- Job: a one-way valve under the floor of a pool cleaner's chassis. It stays shut while the pump sucks and lets the water out when the robot is lifted.
- Datum: centre of the drain window, on the underside of the floor; x across, y to the rear.
- Window: 50 x 14 mm, long side along x, corners R4.
- Two pegs, 4 mm across and 4 mm long, point down at x = ±18, y = -17. A push-on washer 11.5 mm across goes on each.
- The pool floor is 13 mm below.
- Suction: up to 8 kPa with a clogged filter. When lifted, about 100 mm of water stands above.
- Chlorinated or salt-treated water up to 35 °C.
- 80,000 a year.

The flap must seal by suction and open under a little water, so it is a flat piece of EPDM that hinges by bending. It is die cut from 1.5 mm sheet.

It measures 62 x 35 mm. That laps the window by 6 mm at each end and 5 mm at the free edge, and covers the washers on the other side. The 3.6 mm holes grip the 4 mm pegs, so the flap stays put while the washers go on.

Across the 14 mm window, 8 kPa bends the sheet to 6 × 0.008 × 14²/8/1.5² = 0.5 MPa, so it is not sucked through. When the robot is lifted, 1 kPa on 700 mm² gives 0.7 N. With rubber of 5 MPa modulus that bends the flap open by some 3 mm at the middle of the window. Corners are R4.

CAD program (CadQuery, mm):

```python
"""Drain flap. z = 0 is its lower face, 1.5 mm under the brief's datum; its upper face lies on the chassis' floor."""

import cadquery as cq

DRAIN_PEGS = [(-18, -17), (18, -17)]
FLAP_T = 1.5
FLAP_HOLE = 3.6

DRAIN_FLAP = cq.Sketch().push([(0, -5.5)]).rect(62, 35).reset().vertices().fillet(4).reset()

flap = (
    cq.Workplane("XY")
    .placeSketch(DRAIN_FLAP)
    .extrude(FLAP_T)
    .cut(cq.Workplane("XY").pushPoints(DRAIN_PEGS).circle(FLAP_HOLE / 2).extrude(FLAP_T))
)

result = flap
```
